This arm carries the robot's right drive wheel and lets it drop into dips. Datum: the pivot axis, and the arm's outer face, on which the wheel spindle seats; mm.

- Pivot: 10 mm shaft in two flanged bushes, each pressed into a 14 mm hole; seats 66 apart over their outsides.
- Axle: 79 behind, 25 below. Spindle and a 42 mm gearmotor, running 115 inboard, clamp the arm between them: pilot 25, four M4 on a 35 circle.
- A spring (16 outside, M6 pilot), 33 inboard and 47 behind, and a rubber buffer (20 across), 21 inboard and 90 behind, both end 20 above the pivot.
- Sensor: faces down 26.6 above the pivot, 51 inboard, 38 ahead. It must see steel within 2 once the wheel has dropped 9.
- Tray floor: 29.5 below, reaching 40 behind; it must stop the drop at 8°.

Worst load: 300 N on the tyre, 44 outboard. 4,000 a year.

The tyre's load sits outboard, so it tries to fold the outer cheek. Taking 60 mm of the 2.5 mm cheek as working, 300 × 45 / (60 × 2.5² / 6) = 216 MPa. Plain S235 would be close to yield; S355 leaves a margin at the same thickness.

The arm is one laser-cut sheet with two cheeks folded down. Both carry a bush, and their 66 mm spacing resists the twist. The bush seats are drilled in line after bending. The inner cheek ends 48 mm behind the pivot, which leaves the gearmotor free to run inboard. The outer one goes on round the axle.

The flat top lies 20 mm above the pivot, so spring and buffer share one face. From its front edge a 14 mm wide tongue reaches under the sensor. It rises as the wheel drops, closing the gap from 6.6 mm to about 2 at 9 mm of drop. A heel on the inner cheek meets the tray floor at 8°. Zinc plating protects the cut edges.

The model, in CadQuery:

```python
"""Right arm, mirrored from the left one. The origin is on the floor, in the robot's middle plane: +x is the robot's left, -y its front, z up.
The pivot axis lies at y -62, z 95, and the arm's outer face at x -163."""

from math import cos, radians, sin
import cadquery as cq

PLATE = 2.5
CLEAR = {3: 3.4, 4: 4.5, 5: 5.5, 6: 6.6, 2.9: 3.3, 3.5: 4, 4.2: 4.6}
TRAY_Z = 63
TRAY_TOP = TRAY_Z + PLATE
AXLE_Y = 17
WHEEL_R = 70
PIVOT_Y = -62
PIVOT_Z = 95
BUSH_D = 14
ARM_OUT, ARM_IN, ARM_TOP, ARM_DROP = 163, 97, 115, 8
MOTOR_PCD = 35
SPRING_X = 130
SPRING_Y = -15
LIFT_X = 112
LIFT_Y = -100


def figure(plane, depth, *points):
    """A flat block through points (u, v); a third number rounds that corner."""
    body = cq.Workplane(plane).polyline([p[:2] for p in points]).close().extrude(depth)
    for u, v, r in [p for p in points if len(p) == 3]:
        corner = plane.toWorldCoords((u, v, depth / 2)).toTuple()
        body = body.edges(cq.selectors.NearestToPointSelector(corner)).fillet(r)
    return body


def along_x(x0, x1, *points):
    return figure(cq.Plane.named("YZ", (x0, 0, 0)), x1 - x0, *points)


def along_y(y0, y1, *points):
    return figure(cq.Plane.named("XZ", (0, y1, 0)), y1 - y0, *points)


def make_left_arm():
    heel_y = -26
    heel_z = PIVOT_Z + (TRAY_TOP - PIVOT_Z + (heel_y - PIVOT_Y) * sin(radians(ARM_DROP))) / cos(radians(ARM_DROP))
    outer, inner, under, neck = ARM_OUT - PLATE, ARM_IN + PLATE, ARM_TOP - PLATE, ARM_TOP - 3 * PLATE

    # right-angled bends of one thickness inside
    channel = along_y(
        PIVOT_Y - 15, -14,
        (ARM_IN, 100), (ARM_IN, ARM_TOP, 2 * PLATE), (ARM_OUT, ARM_TOP, 2 * PLATE), (ARM_OUT, 100),
        (outer, 100), (outer, under, PLATE), (inner, under, PLATE), (inner, 100),
    )
    shelf = along_y(
        -20, AXLE_Y + 26,
        (ARM_IN + 8, ARM_TOP), (ARM_OUT, ARM_TOP, 2 * PLATE), (ARM_OUT, 100),
        (outer, 100), (outer, under, PLATE), (ARM_IN + 8, under),
    )
    tongue = (
        cq.Workplane("XY", origin=(LIFT_X, (LIFT_Y - 10 + PIVOT_Y) / 2, under))
        .rect(14, PIVOT_Y - LIFT_Y + 10)
        .extrude(PLATE)
        .edges("|Z")
        .fillet(3)
    )
    outer_wall = along_x(
        outer, ARM_OUT,
        (PIVOT_Y - 15, neck), (PIVOT_Y - 15, 80, 10), (-32, 76, 10),
        (AXLE_Y - 24, 44, 14), (AXLE_Y + 26, 44, 22), (AXLE_Y + 26, neck),
    )
    inner_wall = along_x(
        ARM_IN, inner,
        (PIVOT_Y - 15, neck), (PIVOT_Y - 15, 80, 10), (heel_y, heel_z), (-14, 90, 6), (-14, neck),
    )
    arm = channel.union(shelf).union(tongue).union(outer_wall).union(inner_wall)

    pivot = cq.Workplane("YZ", origin=(0, PIVOT_Y, PIVOT_Z)).circle(BUSH_D / 2).extrude(ARM_OUT + 1)
    spindle = (
        cq.Workplane("YZ", origin=(0, AXLE_Y, WHEEL_R))
        .circle(25.1 / 2)
        .polarArray(MOTOR_PCD / 2, 45, 360, 4)
        .circle(CLEAR[4] / 2)
        .extrude(ARM_OUT + 1)
    )
    spring_pilot = cq.Workplane("XY", origin=(SPRING_X, SPRING_Y, ARM_TOP - 7)).circle(6 / 2).extrude(8)
    return arm.cut(pivot).cut(spindle).cut(spring_pilot)


result = make_left_arm().mirror("YZ")
```
